The robot's wrist hangs between two fork arms. A reducer carries and locates it on one side; on the other a bearing only supports it, and this part holds that bearing. Zero is the fork arm's outer face, outward positive. The arm is 12 mm thick with a 63 mm bore and six M4 threads on a 71 mm circle. The bearing, 25 x 37 x 7, sits on the wrist's journal from -6 to +1 mm. It must be free to shift a little endways, or it will fight the reducer. The 25 mm journal goes on to +5, and a pulley starts at +10. Inside, the wrist's side turns past at -15. Reckon with 600 N across the axis. We make 60 robots a year.

What matters is that the bearing's seat is true to the fork's bore. I turn the spigot and the seat in one chucking, from 6061-T6 bar. The load presses on the seat with only 600 / (37 × 7) = 2.3 MPa, so aluminium will do.

The spigot is 11 mm long and 0.04 mm under 63, and stays 4 mm off the turning wrist. The 37 mm seat is open from the inside, so the cap slides over a bearing that is already on its journal. Its shoulder lies at +1.5 mm, 0.5 mm beyond the bearing: that is the endways freedom.

Beyond the shoulder the hole is 33 mm. It clears the journal by 4 mm and can touch only the bearing's outer ring. The flange is 79 mm across and 6 mm thick, with six 4.5 mm holes, and leaves 4 mm to the pulley.

The model, in CadQuery:

```python
"""Fork cap."""

import cadquery as cq

FIT = 0.04  # comes off the spigot's diameter
LEAD_IN = 0.5
CLEARANCE = 4.5  # M4, ISO 273, medium

BODY_SIDE = 55
FORK_BORE = 63
FORK_FLANGE, FORK_SCREWS, GRIP = 79, 71, 6  # the same as the reducer's on the other fork arm
FORK_BEARING = (25, 37, 7)
FORK_BEARING_AT = 49
FLOAT = 0.5  # between that bearing and its cap's shoulder: the reducer alone locates the wrist
START = -11
SHOULDER = FORK_BEARING_AT + FORK_BEARING[2] + FLOAT - BODY_SIDE

# spigot and flange, bored for the bearing
piece = (
    cq.Workplane("XY", origin=(0, 0, START))
    .circle((FORK_BORE - FIT) / 2)
    .extrude(-START)
    .faces(">Z")
    .workplane()
    .circle(FORK_FLANGE / 2)
    .extrude(GRIP)
    .faces(">Z")
    .workplane()
    .hole(33)
    .faces("<Z")
    .workplane()
    .hole(FORK_BEARING[1], SHOULDER - START)
)

# both ends of the flange's rim and of the small bore, then the mouth of the spigot
piece = (
    piece.edges(cq.selectors.RadiusNthSelector(0) + cq.selectors.RadiusNthSelector(-1))
    .chamfer(LEAD_IN)
    .faces("<Z")
    .edges()
    .chamfer(LEAD_IN)
)

result = (
    piece.faces(">Z")
    .workplane()
    .polarArray(FORK_SCREWS / 2, 0, 360, 6)
    .hole(CLEARANCE)
)
```
